Three a year are needed of the frame round a reception robot's touch screen, the part that visitors look at most. Take the screen's centre on the chest's sloping face as datum, x across and y up the slope. A tablet of 250 × 190 mm lies with its glass level with that face, pushed outward by foam, and this part must hold it in all round by at least 5 mm while showing at least 200 × 150 mm. It must also hide the chest's opening: 258 × 198 mm, with side pockets out to x ±142.5 between y −67 and 67. M3 threads wait at (±136, ±116). Two sonar cans, 16 mm across, end level with the face at (±13, 121) and need a free view. Hands lean on it with up to 20 N, indoors.

The part is a flat frame, so I cut it by laser from 3 mm white acrylic: the sheet brings its own glossy surface and needs no paint. The chest's face and the tablet's glass back it up, so a leaning hand hardly bends it.

The window is 222 × 172 mm. It shows 11 inches of screen and overlaps the tablet by 14 mm at the sides and 9 mm above and below. An outside width of 292 mm covers the pockets with 3.5 mm to spare at each end, and a height of 250 mm leaves 9 mm from screw centre to edge.

The sonars get 16.5 mm holes. As the plate ends 4 mm above their centres, these become notches open at the top, and nothing stands in front of the cans. The four screw holes are 4 mm for M3: the threads lie 272 mm apart in a large body, and the extra play takes up its error without straining the acrylic.

CAD program (CadQuery, mm):

```python
"""Bezel."""

import cadquery as cq

SONAR_PITCH = 26
SONAR_HOLE_D = 16.5
BEZEL, WINDOW = (292, 250, 3), (222, 172)
BEZEL_SCREWS, SCREEN_SONAR_V = (272, 232), 121
SIDES = (1, -1)


def corners(size, centre=(0, 0)):
    return sorted({(centre[0] + a * size[0] / 2, centre[1] + b * size[1] / 2) for a in SIDES for b in SIDES})


WIDE = {3: 4, 4: 5, 5: 6}  # where the screws lie far apart in a print

window = cq.Workplane("XY").rect(*WINDOW).extrude(BEZEL[2]).edges("|Z").fillet(2)

bezel = (
    cq.Workplane("XY")
    .rect(*BEZEL[:2])
    .extrude(BEZEL[2])
    .edges("|Z")
    .fillet(3)
    .cut(window)
    .faces(">Z")
    .workplane(origin=(0, 0, 0))
    .pushPoints(corners((SONAR_PITCH, 0), (0, SCREEN_SONAR_V)))
    .hole(SONAR_HOLE_D)
    .faces(">Z")
    .workplane(origin=(0, 0, 0))
    .pushPoints(corners(BEZEL_SCREWS))
    .hole(WIDE[3])
)

result = bezel
```
